- A robot carriage carries a full drum of welding wire, 250 kg, 500 mm in diameter. Two of these parts keep it in place, one on the deck and one higher up.
- Datum: the drum's axis and the deck.
- The upper one starts 196 mm above the deck. Four upright legs, 38 mm wide, are welded between the two.
- Three fixing tabs are welded to the outside of the lower one. The heads of their screws begin at a radius of 268 mm.
- Load: the carriage can brake at 8 m/s², which puts up to 2 kN sideways on one part.
- Drums are changed by hoist, lowered from above.
- Quantity: 400 a year.

A ring round the drum holds it on every side and leaves the top open for the hoist. I make it from a strip of S235, 38 mm high and 4.76 mm thick, cut by laser, rolled and welded shut. Rolling needs no tool of its own, and a ring cut from plate would waste its whole middle.

The inside is 504 mm across, so the drum has 2 mm all round: enough to lower it in, and little enough that it can't gather speed before it touches. The outside, at a radius of 256.8 mm, leaves 11 mm to the screw heads.

The drum bears on half the ring, so 2 kN becomes a pull of about 1 kN at each side. Over 38 × 4.76 = 181 mm² that is 5.5 MPa. The rest of the thickness is there for bending between the legs, and for knocks from the drum.

CAD program (FreeCAD, mm):

```python
"""Drum hoop."""

import FreeCAD as App
import Part
from FreeCAD import Vector

DRUM_D = 500
HOOP = (38, 4.76)

HOOP_INSIDE = DRUM_D / 2 + 2

hoop = Part.makeCylinder(HOOP_INSIDE + HOOP[1], HOOP[0]).cut(Part.makeCylinder(HOOP_INSIDE, HOOP[0]))

result = hoop
Part.show(result)
```
